A hot wax tank hangs from this part, and the tank's lid lies on it, sunk into the top of the housing. From the tank's centre, the tank measures 410 mm across and 165 front to back inside; its M4 countersunk screws, with 7.5 mm heads, are at x ±217, y ±55 and must lie below the surface, since the 454 mm wide lid covers them. The housing's top, above it, has an opening 456 wide from y -90 to the rear, and a back panel's inner face is at y 104. Tank, wax and gasket pull down with 600 N in all. Wax is poured in from above and drips must fall back into the tank. 300 a year.

The screws decide the thickness. An 8 mm countersink at 90° on a 4.8 mm hole is (8 - 4.8) / 2 = 1.6 mm deep. That would break through 1.5 mm sheet; in 2 mm steel it leaves a 0.4 mm land, and the head sits 0.25 mm below the surface. The part is laser cut, then countersunk in a jig, and powder coated after welding.

It is a flat frame, 490 x 210 mm. It reaches 17 mm under the housing's top at each side and 16 mm at the front, enough to weld and seal, and ends at the back panel.

The mouth is 405 x 132 mm, smaller than the tank all round: 2.5 mm at each end, 16.5 mm at front and rear. Wax that runs off its edge therefore drops into the tank and not on the gasket. Each screw carries about 150 N.

CAD program (build123d, mm):

```python
"""Tank seat. Lies under the housing's top: the lid sinks into the step, the tank hangs below."""

from build123d import *

BACK_Y = 542
BACK_T = 2
SEAT_T = 2
LID_W = 454
LID_Y = 347
TANK_Y, MOUTH_W, MOUTH_D = 436, 405, 132
TANK_SCREW_X = 217
TANK_SCREW_PITCH = 110
SINK_D = 8
SINK_HOLE = 4.8

with BuildPart() as seat:
    with BuildSketch():
        with Locations((0, BACK_Y - BACK_T - TANK_Y)):
            Rectangle(LID_W + 36, BACK_Y - LID_Y + 15, align=(Align.CENTER, Align.MAX))
        RectangleRounded(MOUTH_W, MOUTH_D, 1, mode=Mode.SUBTRACT)
    extrude(amount=-SEAT_T)
    with GridLocations(2 * TANK_SCREW_X, TANK_SCREW_PITCH, 2, 2):
        CounterSinkHole(SINK_HOLE / 2, SINK_D / 2, counter_sink_angle=90)

result = seat.part
```
